- Keeps a shaft clamp at a set distance below a furnace's floor. Four such clamps carry two steel rods, and these carry the furnace tube's fittings.
- Datum: the clamp's flat upper face. The floor's underside is 12 mm above it.
- An M6 screw runs up through clamp and spacer into a nut on the floor's upper face.
- The floor is 2 mm mild steel sheet. Its hole, open from below, is 8.75 mm in diameter.
- The clamp's face is 20 mm wide, and the screw's axis lies 9 mm from its end.
- The tightened screw presses the stack together with up to 5 kN, far more than the weight that hangs on it.
- Warm, dry laboratory air; visible from the side.
- Two to a clamp, 320 a year.

What decides this sleeve is the soft sheet above it, not the sleeve's own strength.

- **Outside diameter:** 12 mm. Round the floor's 8.75 mm hole this leaves a seat of π/4 x (12² - 8.75²) = 53 mm², so 5 kN presses on the sheet with 94 MPa. A 10 mm sleeve would have only 18 mm² there, or 272 MPa, and would sink into mild steel. On the clamp, 12 mm stays within the 9 mm to its end.
- **Bore:** 6.6 mm, a normal clearance for M6.
- **Length:** 12 mm, with square ends, because all eight together set the rods' height.
- **Material:** 6061-T6 bar. The sleeve's own section of 79 mm² carries 63 MPa, about a quarter of what the alloy stands.
- **Process:** turned and parted off, then tumbled to take off burrs. The bare alloy needs no coating in dry air.

The model, in CadQuery:

```python
"""Rail spacer."""

import cadquery as cq

CLEAR = {3: 3.4, 4: 4.5, 5: 5.5, 6: 6.6}
AXIS_Z = 1195
CASE_H = 335
ROD_Z = 817
SUPPORT_H = 31
SUPPORT_TOP = ROD_Z + SUPPORT_H

outside = 12
bore = CLEAR[6]
length = AXIS_Z - CASE_H - SUPPORT_TOP

result = cq.Workplane("XY").circle(outside / 2).circle(bore / 2).extrude(length)
```
